Both sides of a robot's upper arm have a long service opening with a cover. One gasket design should seal either side.

Measure x forward and z up the arm from the shoulder axis, on the flat rim.
- The cover's outline is a band round radius 44 at (-6, 160) and radius 43 at (0, 330). Its wall stands on the gasket, and is 2.5 mm thick; round each screw a floor about 13 mm wide stands on it too.
- The casting's rim is about 6 mm wide, with a 10 mm boss at each screw. It follows the cover's outline, except that its front edge is drawn in by up to 1.6 mm near z = 224, and that its lower end runs from z = 112.4 to 119.1.
- Sleeves of 5.5 mm pass through at (12, 364), (36, 304), (31, 158), (-43, 158) and (-37, 304). They stop the cover 1 mm from the rim.
- A belt runs inside one opening and cables inside the other.

Expect steam, shampoo and repeated opening. With two per robot, the need is 3,000 a year.

One flat shape serves both sides, because turning it over gives the mirrored outline. It is cut on a steel-rule die from closed-cell EPDM sheet, which neither soaks up shampoo nor stays flat once the cover is lifted. At 1.5 mm thick it loses a third in the 1 mm gap.

Between the screws only the cover's 2.5 mm wall squeezes it, and at the front's waist that wall overhangs the rim by 1.6 mm. Just 0.9 mm of foam is pinched there, too little to trust against steam. The casting's designer is therefore asked to bring the rim's front edge out to the cover's outline on both sides of the arm, by up to 1.6 mm near z = 224. On that rim the wall pinches its full 2.5 mm of foam at the waist too. The gasket is drawn to suit, with the cover's outline as its own.

The strip is 6 mm wide, about as wide as the rim, so along the sides no loose edge hangs toward the belt. At the lower end it reaches 3 mm past the rim, but stays over 20 mm short of the motor's pulley. It goes round in one piece.

Each sleeve sits 6 to 7 mm from the outer edge, inside the line of the strip. A 12 mm tab therefore grows inward there and lies on the casting's boss, with 1 mm over. Its 6 mm hole has 0.25 mm of play round the sleeve and 3 mm of foam beyond.

The part in FreeCAD (millimetres):

```python
"""Arm gasket, drawn where it lies: on the rim, at y = 86 from the arm's middle."""

from math import acos, atan2, cos, degrees, dist, radians, sin
import FreeCAD as App
import Part
from FreeCAD import Vector

UPPER_LENGTH = 330
J3_AXIS = (0, UPPER_LENGTH)
FOAM = 1.5
ARM_RIM = 86
POD = [(-6, 160, 44), (*J3_AXIS, 43)]
ARM_COVER_SCREWS = [(12, 364), (36, 304), (31, 158), (-43, 158), (-37, 304)]
LIMITER_D = 5.5


def spot(u, v):
    """The point at (u, v) on the rim."""
    return Vector(u, ARM_RIM, v)


def polar(r, angle, centre=(0, 0)):
    return centre[0] + r * cos(radians(angle)), centre[1] + r * sin(radians(angle))


def inset(circles, by):
    return [(u, v, r - by) for u, v, r in circles]


def wrap(circles):
    """Start, middle and end of each arc of a band drawn anticlockwise round circles."""
    normals = [degrees(atan2(b[1] - a[1], b[0] - a[0]) - acos((a[2] - b[2]) / dist(a[:2], b[:2]))) for a, b in zip(circles, [*circles[1:], circles[0]])]
    arcs = []
    for k, (u, v, r) in enumerate(circles):
        sweep = (normals[k] - normals[k - 1]) % 360
        arcs.append([polar(r, normals[k - 1] + sweep * part, (u, v)) for part in (0, 0.5, 1)])
    return arcs


def outline(circles):
    """That band as a wire on the rim."""
    arcs = [[spot(*p) for p in arc] for arc in wrap(circles)]
    edges = []
    for arc, after in zip(arcs, [*arcs[1:], arcs[0]]):
        edges.append(Part.Arc(*arc).toShape())
        edges.append(Part.LineSegment(arc[2], after[0]).toShape())
    return Part.Wire(edges)


def pad(circles, height):
    """An outline raised from the rim."""
    return Part.Face(outline(circles)).extrude(Vector(0, height, 0))


def rods(places, d, length):
    """Round bars that stand on the rim."""
    return [Part.makeCylinder(d / 2, length, spot(*place), Vector(0, 1, 0)) for place in places]


outside = POD
inside = inset(POD, 6)
screws = ARM_COVER_SCREWS

sheet = pad(outside, FOAM)
sheet = sheet.cut(pad(inside, FOAM).cut(rods(screws, 12, FOAM)))
sheet = sheet.cut(rods(screws, LIMITER_D + 0.5, FOAM))

result = sheet.removeSplitter()
Part.show(result)
```
